This is the main body of a rotating four-jaw lathe chuck. Depths are from its front face.

- Four jaw slides at 90 degrees: neck 34.96 mm wide; rails 57 mm wide, 14.02 to 28.98 mm deep; keel 25 mm wide to 31.5 mm.
- Under each slide a 14 mm web reaches 74.5 mm from the axis at 33 mm depth and 63.2 mm at 49 mm.
- A 129.96 mm plunger slides between 28 and 85 mm depth.
- A 169.99 mm adapter enters 5 mm from behind, its front at 86 mm, with four M6 screws on 150 mm, each 20 degrees clockwise from a jaw as seen from the front.
- M12 mounting bolts on 133.4 mm, midway between the jaws, run through to the spindle.
- The front cover is 81.8 mm across and 5 mm thick, with M5 screws on 68 mm. Its 56 mm sleeve runs back through the body's centre to 47 mm depth.
- Each jaw tips its guideway with 1.76 kN m, repeatedly.
- Lifting: M10 eye. Unbalance: 500 g mm at most.
- Swing limit 270 mm; 400 a year.

The tipping moment lifts the lips over the rails at every clamping, so the body needs a tough steel that can be hardened. I choose 42CrMo4, turned from a forged round to 210 x 91 mm, then milled, hardened and ground.

The guideways run out through the rim, so cutter and wheel can pass. Their lips are 14 mm thick, or 8 mm beneath the cover. A 5 mm hole drilled along each root leaves a radius where a milled T-slot would leave a sharp corner.

The plunger's bore is 130 mm, and the 13.5 mm bolt holes cut into its wall. They are drilled in solid metal first and then opened by the bore into flutes, so no thin wall goes through the quench. Counterbores 23 mm deep sink the bolt heads below the face.

The M10 eye hole takes away about 1,240 g mm, more than twice the limit. A 10 mm hole, 20 mm deep in the rear face on the opposite side, restores the balance.

The part in build123d (millimetres):

```python
"""Body."""

from math import cos, radians, sin, tan
from build123d import *

PITCH = {4: 0.7, 5: 0.8, 6: 1, 8: 1.25, 10: 1.5, 12: 1.75, 60: 2}  # ISO 261
EDGE, DRILL_POINT = 0.5, 0.3
JAWS = (0, 90, 180, 270)
BETWEEN = 45
WEDGE, STROKE = 13, 16
SLOPE = tan(radians(WEDGE))
BODY_D, BODY_L = 210, 91
RIM_W, RIM_H, BACK_EDGE = 3.5, 2, 1
FACE_RINGS, FACE_RING_W = (96, 161), 1.2
COVER_SEAT_D, COVER_SEAT_H = 82, 6
CENTRE_D = 57
CAVITY_D, CAVITY_Z = 130, -28  # the bolt holes run on as flutes in its wall
RECESS_D, RECESS_H = 170, 5  # 8 inch power chuck recess
RECESS_Z = RECESS_H - BODY_L
WAY_W, RAIL_SLOT_W, RAIL_TOP, RAIL_FLOOR = 35, 59, -14, -29
CHANNEL_W, CHANNEL_Z, MOUTH_EDGE = 27, -33, 0.8
LIP_EDGE = 1  # clears the corner of the jaw's rail
LIP_ROOT_D, LIP_ROOT_Z = 5, RAIL_TOP - 2  # the lips' roots are rounded by a drilled relief
POCKET_W, POCKET_R, POCKET_Z = 18, 72, -49  # room for the hook's web
BOLT_CIRCLE, BOLT_CLEAR = 133.4, 13.5  # ISO 702-1 A2-6, M12
BOLT_SINK_D, BOLT_SINK_H = 20, 23
FIXTURE_CIRCLE, FIXTURE_TAP, FIXTURE_DEPTH = 176, 8, 14
EYE_ANGLE, EYE_Z, EYE_TAP, EYE_DEPTH = 135, -40, 10, 18
BALANCE_CIRCLE, BALANCE_D, BALANCE_H = 190, 10, 20  # makes up for the eye's hole
MARK_X, MARK_W, MARK_L = 90, 0.6, 5  # index on the jaw; closed, middle and open on the face
COVER_CIRCLE, COVER_TAP = 68, 5
ADAPTER_CIRCLE, ADAPTER_ANGLE, ADAPTER_DEPTH = 150, 70, 12
RAIL_W = 57
DOWN = (Align.CENTER, Align.CENTER, Align.MAX)


def circle(d, start=BETWEEN, count=4):
    """Evenly spaced (x, y) on a circle."""
    angles = [radians(start + 360 * i / count) for i in range(count)]
    return [(d / 2 * cos(a), d / 2 * sin(a)) for a in angles]


BOLTS, FIXTURES, COVER_SCREWS = circle(BOLT_CIRCLE), circle(FIXTURE_CIRCLE), circle(COVER_CIRCLE)
ADAPTER_SCREWS = circle(ADAPTER_CIRCLE, ADAPTER_ANGLE)
BALANCE = circle(BALANCE_CIRCLE, EYE_ANGLE + 180, 1)
LIP_ROOTS = [(side * RAIL_W / 2, LIP_ROOT_Z) for side in (1, -1)]
MARKS = [MARK_X + share * STROKE * SLOPE for share in (0, 0.5, 1)]


def rear(points, z=0):
    return [Pos(x, y, z) * Rot(180, 0, 0) for x, y in points]


def radial(angle, r, z):
    return Rot(0, 0, angle) * Pos(r, 0, z) * Rot(0, 90, 0)


def symmetric(*half):
    """A closed section from its right half, given bottom to top."""
    return [*half, *[(-u, v) for u, v in reversed(half)]]


def core(size):
    """The tap drill."""
    return round(size - PITCH[size], 1)


def drilled(size, depth):
    """Depth of the core hole under a blind thread."""
    return depth + 3 * PITCH[size]


def tapped(size, depth, edge=EDGE):
    CounterSinkHole(size / 2, size / 2 + edge, depth, 90)
    Hole(core(size) / 2, drilled(size, depth))


r = BODY_D / 2
with BuildPart() as guideway:
    with BuildSketch(Plane.YZ):
        Polygon(*symmetric((CHANNEL_W / 2, CHANNEL_Z), (CHANNEL_W / 2, RAIL_FLOOR),
                           (RAIL_SLOT_W / 2, RAIL_FLOOR), (RAIL_SLOT_W / 2, RAIL_TOP),
                           (WAY_W / 2, RAIL_TOP), (WAY_W / 2, 0)), align=None)
    extrude(amount=r)
    with BuildSketch(Plane.XY.offset(CHANNEL_Z)):
        SlotCenterPoint((POCKET_R / 2, 0), (POCKET_R, 0), POCKET_W)
    extrude(amount=POCKET_Z - CHANNEL_Z)
with BuildPart() as body:
    with BuildSketch(Plane.XZ):
        Polygon((COVER_SEAT_D / 2, 0), (COVER_SEAT_D / 2, -COVER_SEAT_H), (CENTRE_D / 2, -COVER_SEAT_H),
                (CENTRE_D / 2, CAVITY_Z), (CAVITY_D / 2, CAVITY_Z), (CAVITY_D / 2, RECESS_Z + BACK_EDGE),
                (CAVITY_D / 2 + BACK_EDGE, RECESS_Z), (RECESS_D / 2, RECESS_Z),
                (RECESS_D / 2, EDGE - BODY_L), (RECESS_D / 2 + EDGE, -BODY_L),
                (r - BACK_EDGE, -BODY_L), (r, BACK_EDGE - BODY_L), (r, -RIM_H), (r - RIM_W, 0), align=None)
        with Locations([(d / 2, 0) for d in FACE_RINGS]):
            RegularPolygon(FACE_RING_W / 2, 4, mode=Mode.SUBTRACT)
    revolve()
    with PolarLocations(0, len(JAWS)):
        add(guideway.part, mode=Mode.SUBTRACT)
    wall = body.faces().filter_by(GeomType.CYLINDER).sort_by(SortBy.AREA)[-1]
    flats = body.faces().filter_by(GeomType.PLANE).edges()
    chamfer([edge for edge in wall.edges() if edge in flats], MOUTH_EDGE)
    with BuildSketch(Plane.YZ, Plane.XZ):
        with Locations((WAY_W / 2, RAIL_TOP), (-WAY_W / 2, RAIL_TOP)):
            RegularPolygon(LIP_EDGE, 4)
        with Locations(LIP_ROOTS):
            Circle(LIP_ROOT_D / 2)
    extrude(amount=r, both=True, mode=Mode.SUBTRACT)
    with Locations(BOLTS):
        CounterSinkHole(BOLT_SINK_D / 2, BOLT_SINK_D / 2 + EDGE, BOLT_SINK_H, 90)
        Hole(BOLT_CLEAR / 2)
    with Locations(FIXTURES):
        tapped(FIXTURE_TAP, FIXTURE_DEPTH)
    with Locations(radial(EYE_ANGLE, r, EYE_Z)):
        tapped(EYE_TAP, EYE_DEPTH, BACK_EDGE)
    with Locations(COVER_SCREWS):
        Hole(COVER_TAP / 2)
    with Locations(rear(ADAPTER_SCREWS, RECESS_Z)):
        tapped(6, ADAPTER_DEPTH)
    with Locations(rear(BALANCE, -BODY_L)):
        Hole(BALANCE_D / 2, BALANCE_H)
        with Locations((0, 0, -BALANCE_H)):
            Cone(0, BALANCE_D / 2, DRILL_POINT * BALANCE_D, align=DOWN, mode=Mode.SUBTRACT)
    with BuildSketch(Plane.XZ):
        with Locations([(x, 0) for x in MARKS]):
            RegularPolygon(MARK_W / 2, 4)
    extrude(amount=WAY_W / 2 + MARK_L, mode=Mode.SUBTRACT)

result = body.part
```
